A tool carriage slides 400 mm sideways on a steel rail, at up to 80 mm/s, in dust, chips and rain. Nobody will grease it. It needs replaceable sliding pieces, and one size should serve all 13 places.

Each place offers two M5 threads, 60 mm apart, in steel plate 8 to 20 mm thick. The running surfaces are painted steel; the narrowest is a strip 55 mm high. Two such strips, one above the other, leave a 50 mm slot, and the carriage reaches through its middle with steel necks 45 mm high. Two of the 13 places carry the carriage on top of the rail. Between plate and running surface there is 10.1 mm at the tightest place. Shims take up the rest elsewhere.

At the worst place a single piece keeps the heaviest tool from tipping forward: 4.7 kN, doubled for bumps to 9.4 kN. Steel must not touch steel until several millimetres have worn away. 780 a year.

Acetal slides dry on steel and takes up little water, so the pad needs no grease. It is cut from 10 mm sheet, which is sold some tenths over its nominal thickness and wouldn't fit as it comes. So the pad is faced to 10 mm, +0/−0.1, which fits the tightest gap with 0.1 mm to spare.

The pad is 100 × 40 mm. The 40 mm keep it inside the 55 mm strip. After the countersinks about 3,470 mm² carry load, so 9.4 kN gives 2.7 MPa, which is low for acetal.

The two M5 screws are countersunk 18.2 mm wide, so their heads lie 3.5 mm under the sliding face. That is the wear allowance before a screw head meets the rail. On top of the rail 45 mm necks don't allow that much: the carriage sinks as the two pads there wear, and the necks land on the lower strip after 2.4 mm. So their designer is asked to make them 40 mm high, which gives them 4.9 mm. The plate that they stand on, behind the strips, has 4 mm beneath it and lands after 3.9 mm, so with 40 mm necks the pads there can wear by the full 3.5 mm. The countersinks are 6.35 mm deep and leave 3.65 mm of plain hole beneath.

Corners are rounded to 4 mm. The pad is symmetrical, so it fits either way round, with its countersinks on the sliding side.

CAD program (CadQuery, mm):

```python
"""Wear pad."""

import cadquery as cq

SIDES = (-1, 1)  # toward the pad's two ends
CLEAR = {4: 4.5, 5: 5.5, 6: 6.6, 8: 9, 10: 11, 12: 13.5, 14: 15.5, 16: 17.5}  # ISO 273, medium
PAD = (100, 40, 10)
PAD_SCREW = 30
PAD_SINK = 3.5


def pad_screws(points):
    return [(u + s * PAD_SCREW, v) for u, v in points for s in SIDES]


PAD_SINK_D = 11.2 + 2 * PAD_SINK  # ISO 10642, M5

result = (
    cq.Workplane("XY")
    .box(*PAD, centered=(True, True, False))
    .edges("|Z")
    .fillet(4)
    .faces(">Z")
    .workplane(origin=(0, 0, PAD[2]))
    .pushPoints(pad_screws([(0, 0)]))
    .cskHole(CLEAR[5], PAD_SINK_D, 90)
)
```
